A filming drone lands on two of these, one under each leg, so 300 a year. Each is held at its middle in a saddle 54 mm long with a 10.4 mm bore, and fixed by a horizontal 2 mm cross pin. It must reach at least 130 mm ahead of and behind the middle so that the craft doesn't tip, take 53 N upward on one toe in a hard landing on stony ground, and weigh as little as possible.

A straight tube does this job, and only needs sawing to length and one drilled hole. The saddle's bore sets 10 mm outside diameter.

I make it 300 mm long, which reaches 150 mm each way. A toe landing then bends it where it leaves the saddle: 53 N × 123 mm = 6.5 N m. With a 0.8 mm wall the tube's section modulus is 49 mm³, so the stress is about 132 MPa. In 7075-T6, which yields at about 500 MPa, that leaves room for a harder knock than planned. Each skid weighs about 19 g.

The 2 mm pin hole goes through the middle horizontally. It lies inside the saddle and at mid-height, where upward loads bend the tube least. Paint protects the surface, and is easy to renew after stones have scraped it.

The part in OpenSCAD (millimetres):

```openscad
// Skid, drawn standing on end about its middle: z runs along the tube, which lies fore and aft on the craft, and x along the cross pin.

$fn = 96;

skid_l = 300;
skid_d = 10;
skid_wall = 0.8;
skid_pin_d = 2;
eps = 0.01;

module tube(outside, bore, z0, z1) {
    translate([0, 0, z0])
        difference() {
            cylinder(d = outside, h = z1 - z0);
            translate([0, 0, -eps])
                cylinder(d = bore, h = z1 - z0 + 2 * eps);
        }
}

difference() {
    tube(skid_d, skid_d - 2 * skid_wall, -skid_l / 2, skid_l / 2);
    rotate([0, 90, 0])
        cylinder(d = skid_pin_d, h = 2 * skid_d, center = true);
}
```
